In a drone's arm hinge, an 8 mm pin crosses a fork, and springs along the pin should squeeze the hinge so that a folded arm stays where it is put. The fork's cheeks are stiff and won't bend inward. So one cheek needs a sliding member round the pin that passes the squeeze on.

That cheek is 6.8 mm thick and its nearest edge is 9 mm from the pin's axis; it can be bored to suit. On its inner side lies a bronze flange, 15 mm across, with 0.2 mm of air between. On its outer side bears a pin head or washer, 12 to 12.5 mm across. Where it is the washer, the pin's 8 mm shank ends 2 mm inside the cheek's outer face.

The squeeze is 1.8 kN. In flight the pin also pushes sideways in the cheek with 1.9 kN. Rain reaches it. Quantity: 480 a year.

This is a short bush that slides in the cheek and carries 1.8 kN endwise. I make it 7 mm long: the cheek's 6.8 mm plus the 0.2 mm gap, so it touches the flange while its outer end lies flush.

The outside is 13 mm. That is wider than the pin head and the washer, so either can follow the sleeve into the bore as the bronze wears. It still leaves about 2.5 mm of cheek at the nearest edge. Under the pin head the end face bears 29 MPa. Sideways, 1.9 kN over 8 x 6.8 mm is 35 MPa at the pin head. At the washer the shank fills only 4.8 mm of the cheek, and 1.9 kN over 8 x 4.8 mm is 49 MPa. Stainless 303 yields at about 200 MPa or more, so it bears both.

Stainless 303 turns freely and doesn't rust fast in the cheek. The bore is 8.03 mm, a close running fit on the pin, because play here would show as droop at the motor. One end has a 0.3 mm chamfer to enter the cheek. It is turned, bored and parted off in one set-up, so the bore is true to the outside, then tumbled.

The part in build123d (millimetres):

```python
"""Fold sleeve."""

from build123d import *

PIN_D = 8
PIN_PLAY = 0.03
THRUST_D = 13
THRUST_L = 7
MIN_Z = (Align.CENTER, Align.CENTER, Align.MIN)
CUT = Mode.SUBTRACT


def rod(d, z0, z1, places=((0, 0),), plane=Plane.XY, mode=Mode.ADD):
    with Locations(*[plane.location * Pos(x, y, min(z0, z1)) for x, y in places]):
        Cylinder(d / 2, abs(z1 - z0), align=MIN_Z, mode=mode)


def hole(d, z0, z1, places=((0, 0),), plane=Plane.XY):
    rod(d, z0, z1, places, plane, CUT)


with BuildPart() as sleeve:
    rod(THRUST_D, 0, THRUST_L)
    chamfer(sleeve.edges().group_by(Axis.Z)[0], 0.3)
    hole(PIN_D + PIN_PLAY, 0, THRUST_L)

result = sleeve.part
```
